At the hand of a candy-spinning robot, a 35 mm stepper turns a paper stick, and this piece joins motor and chuck to the wrist. Taking the spindle's axis as zero, the wrist offers a 10 mm thick end face from 18.5 to 28.5 mm below it, with M3 threads 24.5 mm below and 10 mm to each side; the motor has a 22 mm pilot, 2 mm high, and M3 threads 26 mm square, and the chuck's flange has an equal spigot and hole pattern. A round-topped cover, open at the bottom, leaves 24 mm of radius above the axis and 24 mm to each side below it; sticks are pushed in along the axis with 23 N, and 300 pieces are needed a year.

Motor shaft and chuck must run true to each other, so one 22 mm bore takes both pilots, one from each side. Two pilots of 2 mm and a 1 mm gap give a 5 mm plate. The motor's four screws pass through chuck flange and plate together, so the 26 mm pattern needs only clearance holes.

The plate is 34 mm wide and reaches 28.5 mm below the axis, where two more 3.4 mm holes fix it to the wrist. Its corners are rounded to 4 mm, which brings the upper two to 22.4 mm from the axis, inside the cover. Left square they would reach 24.04 mm and touch.

Pushing a stick in bends the plate at the wrist's edge: 23 N x 18.5 mm over 142 mm³ is 3 MPa. Milled 6061 is ample and light at the end of an arm, and it is anodised against sugar.

CAD program (OpenSCAD, mm):

```openscad
// Spindle mount. z runs along the spindle's axis from the wrist's pivot, so the plate lies at z = 43 to 48; -y is down, to the wrist's end face.

$fn = 96;

CLEAR_3 = 3.4;
NEMA14_PITCH = 26;
NEMA14_PILOT = 22;
LINK_T = 10;
LINK_GAP = 1;
LINK_MID = LINK_GAP + LINK_T / 2;
SPINDLE_Z = 29.5;
SPINDLE_X = 43;
MOUNT_T = 5;
MOUNT_W = 34;
MOUNT_SCREWS = [-10, 10];
CORNER_R = 4;

MOUNT_HOLES = [for (x = MOUNT_SCREWS) [x, LINK_MID - 1 - SPINDLE_Z]];

function grid(pitch) = [for (i = [-1, 1], j = [-1, 1]) [i * pitch / 2, j * pitch / 2]];

module outline() {
    bottom = LINK_GAP - SPINDLE_Z;
    offset(r = CORNER_R)
        offset(delta = -CORNER_R)
            translate([-MOUNT_W / 2, bottom])
                square([MOUNT_W, MOUNT_W / 2 - bottom]);
}

translate([0, 0, SPINDLE_X])
    linear_extrude(MOUNT_T)
        difference() {
            outline();
            circle(d = NEMA14_PILOT);
            for (p = concat(grid(NEMA14_PITCH), MOUNT_HOLES))
                translate(p)
                    circle(d = CLEAR_3);
        }
```
